- Job: joins a small servo motor to its machine and carries the front bearing. 20,000 a year.
- Datum: mounting face, z = 0, rearward positive; angles from +x.
- Machine: 65 mm square face, 50 H7 bore 4 mm deep, four M4 bolts on an 80 mm circle at 45°.
- Motor housing: end face at z = 5.5, bore 52 H7, four M3 threads on a 60 mm circle from 30°. Splashes must not enter this joint.
- Bearing: 26 × 8 mm, z = -1.5 to 6.5, clamped endwise over a 0.2 mm shim by a 44 mm plate with three M3 × 6 screws on a 36 mm circle.
- Turning in front of the bearing: 11.8 mm across.
- Load: 100 N radial, 99 N forward. The rotor's gap is 0.5 mm, so bearing, bores and machine must share one axis.

Three diameters must run true to each other, but the rest is only shape. I die-cast it in A380 and turn just the working faces. The second chucking holds the finished 50 mm pilot, so the bearing seat and rear spigot follow it.

The spigot is 51.97 mm across, with a groove 0.8 mm deep that squeezes a 1 mm O-ring by 20%. The bearing seat ends at z = 6.45, so the ring stands 0.05 mm proud and the plate really clamps it. A 15.6 mm opening clears the turning parts and leaves a lip for the shim.

Pockets between bearing boss and spigot avoid a thick lump of metal; three ribs across them take the plate's screws. The housing screws sit in pockets 3 mm deep, so their 2.4 mm heads stay below the mounting face. At the M4 holes only 1.6 mm remains to the edge, since the given square and circle leave little room.

CAD program (CadQuery, mm):

```python
"""Front flange."""

import cadquery as cq

lead_in = 0.5
hole_break = 0.2
stock = 0.5  # left on cast faces that are machined
cast_fillet, root_fillet = 1, 0.5
outer_draft, inner_draft = 1.5, 3
spigot_play = 0.03  # off the spigot
m3 = 3
m3_clear = 3.4
front_bearing = (10, 26, 8)  # 6000-2Z
frame = 65
flange_t = 5.5
flange_clip, flange_corner_r = 2, 1
pilot_d, pilot_h = 50, 3
mount_circle, mount_hole = 80, 5
opening_d = 15.6
tie_circle, tie_angle = 60, 30  # the housing screws
tie_pocket_d, tie_pocket_depth = 9.6, 3
keeper_circle, keeper_angle, keeper_mouth = 36, 90, 3.8
front_bearing_at = -1.5
shim_t = 0.2
bearing_nip = 0.05  # the outer ring stands this far proud of its seat
keeper_at = front_bearing_at + front_bearing[2]
boss_wall = 3  # round the bearing seat
rib_w = 6.5
spigot_h, spigot_wall = 3.5, 2.7
o_groove_z = 0.8  # from the seating face to the groove
o_groove_w = 1.3
o_groove_depth = 0.8
stator_d = 52


def ring_pockets(inner, outer, ribs, rib_angle, mouth):
    """The cast pockets between a bearing's boss and the spigot, from z = mouth to their floor at z = 0."""
    mouths = (
        cq.Sketch()
        .circle(outer)
        .circle(inner, mode="s")
        .parray(outer / 2, 0, 360, ribs)
        .rect(outer + 1, rib_w, mode="s")
        .reset()
        .vertices()
        .fillet(2 * cast_fillet)
    )
    return (
        cq.Workplane("XY", origin=(0, 0, mouth))
        .placeSketch(mouths)
        .extrude(-mouth, taper=inner_draft)
        .faces("<Z")
        .edges()
        .fillet(cast_fillet)
        .rotate((0, 0, 0), (0, 0, 1), rib_angle)
    )


shim_at, keeper_seat = front_bearing_at - shim_t, keeper_at - bearing_nip
flange_recess_r = stator_d / 2 - spigot_wall
spigot_r = (stator_d - spigot_play) / 2
spigot_end = flange_t + spigot_h
groove_r = stator_d / 2 - o_groove_depth
groove_near = flange_t + o_groove_z
groove_far = groove_near + o_groove_w

flange_front = [
    (opening_d / 2, -pilot_h), (pilot_d / 2 - lead_in, -pilot_h),
    (pilot_d / 2, -pilot_h + lead_in), (pilot_d / 2, 0),
]
flange_back = [
    (spigot_r, flange_t), (spigot_r, groove_near), (groove_r, groove_near),
    (groove_r, groove_far), (spigot_r, groove_far),
    (spigot_r, spigot_end - lead_in), (spigot_r - lead_in, spigot_end),
]
flange_bore = [
    (flange_recess_r, spigot_end), (flange_recess_r, keeper_seat),
    (front_bearing[1] / 2 + lead_in, keeper_seat), (front_bearing[1] / 2, keeper_seat - lead_in),
    (front_bearing[1] / 2, shim_at), (opening_d / 2, shim_at),
]

# A square with its corners cut
outline = (
    cq.Sketch()
    .rect(frame, frame)
    .vertices()
    .chamfer(flange_clip)
    .reset()
    .vertices()
    .fillet(flange_corner_r)
)
plate = (
    cq.Workplane("XY", origin=(0, 0, -stock))
    .placeSketch(outline)
    .extrude(flange_t + 2 * stock, taper=outer_draft)
)
hub = (
    cq.Workplane("XY", origin=(0, 0, -pilot_h - stock))
    .circle(stator_d / 2 + stock)
    .extrude(pilot_h + spigot_end + 2 * stock)
)
turned = (
    cq.Workplane("XZ")
    .polyline([*flange_front, (frame, 0), (frame, flange_t), *flange_back, *flange_bore])
    .close()
    .revolve(360, (0, 0, 0), (0, 1, 0))
)

# the ribs take the keeper's screws
pockets = ring_pockets(
    front_bearing[1] / 2 + boss_wall - 0.2,
    flange_recess_r - stock - root_fillet,
    3,
    keeper_angle,
    keeper_seat + stock,
)
tie_pockets = (
    cq.Workplane("XY")
    .polarArray(tie_circle / 2, tie_angle, 360, 4)
    .circle(tie_pocket_d / 2)
    .extrude(tie_pocket_depth, taper=inner_draft)
    .faces(">Z")
    .edges()
    .fillet(0.8)
)

flange = plate.union(hub).intersect(turned).cut(pockets).cut(tie_pockets)

seating_face = cq.Workplane(cq.Plane((0, 0, 0), (1, 0, 0), (0, 0, -1)))
pilot_face = cq.Workplane(cq.Plane((0, 0, -pilot_h), (1, 0, 0), (0, 0, -1)))
flange = (
    flange.copyWorkplane(seating_face)
    .polarArray(mount_circle / 2, 45, 360, 4)
    .cskHole(mount_hole, mount_hole + 2 * hole_break, 90)
)
flange = (
    flange.copyWorkplane(cq.Workplane("XY", origin=(0, 0, flange_t)))
    .polarArray(tie_circle / 2, tie_angle, 360, 4)
    .hole(m3_clear)
)
flange = (
    flange.copyWorkplane(pilot_face)
    .polarArray(keeper_circle / 2, -keeper_angle, 360, 3)
    .cskHole(m3, keeper_mouth, 90)
)

result = flange
```
